- Screwed cap that closes the upper end of a fuse tube and clamps the head of the fuse link.
- Datum: the end face of the brass ferrule on which the link's head rests.
- Link head: a button 19.0 ±0.3 mm in diameter and 3 mm thick, lying on that face. It must be pressed hard enough to pass 100 A and to keep rain out and gas in.
- Ferrule: male thread M22 × 1.5, from the end face to 16 mm below it. A shoulder follows at 19 mm.
- A fixed strip stands about 20 mm beyond the end face when the tube is shut.
- Removed and refitted at every link change, by hand or spanner, outdoors.
- 2,000 a year.

The cap has to bottom on the button and on nothing else. Its bore is 19 mm deep, so with a 3 mm button the rim ends 16 mm below the ferrule's face, 3 mm short of the shoulder. All the screw force goes into the button.

It is turned from copper bar. Copper beds on the button, and it gives current and heat a second way into the ferrule through the thread. The M22 × 1.5 thread is 15 mm long and ends in a relief 22.5 mm wide and 4 mm long, so the tap runs out cleanly. A 19.3 mm button passes the thread's crests, which leave about 20.4 mm.

Outside, the cap is 30 mm in diameter and 26 mm long. It stands 10 mm beyond the ferrule's face, half the room there. Two flats 27 mm apart take a spanner, and a full round rim of 5 mm remains at the mouth. The top edge is rounded to 5 mm.

The part in FreeCAD (millimetres):

```python
"""Fuse cap, closed end up. z = 0 is its mouth, which lies 16 mm below the ferrule's end face when screwed down on a 3 mm button."""

import FreeCAD as App
import Part
from FreeCAD import Vector

THREAD_D = 22
NUT_D = 30
NUT_L = 26
NUT_DEPTH = 19
NUT_FLATS = 27
NUT_CROWN, NUT_RIM, NUT_RELIEF = 5, 5, (22.5, 4)

cap = Part.makeCylinder(NUT_D / 2, NUT_L)
crown = [e for e in cap.Edges if e.BoundBox.ZMin > NUT_L - 0.01]
cap = cap.makeFillet(NUT_CROWN, crown)
cap = cap.cut(Part.makeCylinder(THREAD_D / 2, NUT_DEPTH))
# thread relief
cap = cap.cut(
    Part.makeCylinder(NUT_RELIEF[0] / 2, NUT_RELIEF[1], Vector(0, 0, NUT_DEPTH - NUT_RELIEF[1]))
)
for y in (-NUT_FLATS / 2 - 10, NUT_FLATS / 2):
    cap = cap.cut(Part.makeBox(NUT_D, 10, NUT_L, Vector(-NUT_D / 2, y, NUT_RIM)))

result = cap.removeSplitter()
Part.show(result)
```
